- Reinforces the lid of a light cargo box that hangs from two hooks under a drone.
- Datum: centre of the lid; y fore and aft.
- Lid: 1 mm thick, flat over 292 x 226 mm, glued to the box's walls along its edges. This piece lies under it.
- Hooks: 8 mm wide. They enter inboard of their seats, swing outward and lift just beyond y = ±67. They need openings 14 mm wide, from y = ±44 to ±67.
- Hook seats lie 3.2 mm below the lid's top.
- Two guide pegs pass through at x = ±58, y = 0. They taper: 24.25 mm across at the lid's top, 24 mm across 6 mm lower, and pointed below that.
- Each hook lifts up to 37.5 N.
- Food use, damp air, recycled with the box. 200 a year.

A hook touches only about 8 x 2.5 mm of the lid's underside. At 37.5 N that is near 2 MPa, and a single 1 mm lid would also bend between the hook and the wall. The doubler thickens the edge and spreads the load.

I use card, so that it glues to the lid and is recycled with it. It is 2 mm thick: with the lid that makes 3 mm, just under the 3.2 mm that the hooks leave.

It measures 160 x 224 mm. The length nearly fills the lid's flat and carries the stiffness close to the front and rear walls, where the lid is glued. The width surrounds both peg holes with material.

The slots match the hooks' openings, and the peg holes are 25.5 mm. As the pegs taper, that leaves 0.6 mm a side at the lid's top and 0.7 mm at the doubler's underside. The card needs this room: in damp air it can grow by 0.3 %, which moves each hole 0.17 mm outward, and cutting can put it another 0.25 mm out, 0.42 mm in all. Holes of 24.5 mm would leave only 0.125 mm a side at the lid's top, and the box could jam on its pegs. The lid itself still has 24.5 mm holes, and the box could jam on those: they must be opened to 25.5 mm too before it is made, and I ask the lid's designer for this. The box can then hang 0.6 mm off centre, where one hook touches 1.9 mm of card instead of 2.5 mm, at about 2.5 MPa. The doubler is cut flat in one pass, with 6 mm corner radii and no folds.

CAD program (OpenSCAD, mm):

```openscad
// Lid doubler. z = 0 lies against the lid's underside, and z points down into the box.

$fn = 96;

PEG_X = 58;
PEG_D = 24;
HOOK_Y = 70;
DOUBLER = [160, 224, 2];
LID_SLOT = [14, 23];
LID_SLOT_END = HOOK_Y - 3;

eps = 0.01;

module rounded_rectangle(size, radius) {
    offset(r = radius)
        square([size[0] - 2 * radius, size[1] - 2 * radius], center = true);
}

module lid_openings() {
    for (s = [-1, 1]) {
        translate([0, s * (LID_SLOT_END - LID_SLOT[1] / 2)])
            rounded_rectangle(LID_SLOT, 1);
        translate([s * PEG_X, 0])
            circle(r = PEG_D / 2 + 0.75);  // room for damp growth and cutting error
    }
}

difference() {
    linear_extrude(height = DOUBLER[2])
        rounded_rectangle([DOUBLER[0], DOUBLER[1]], 6);
    translate([0, 0, -eps])
        linear_extrude(height = DOUBLER[2] + 2 * eps)
            lid_openings();
}
```
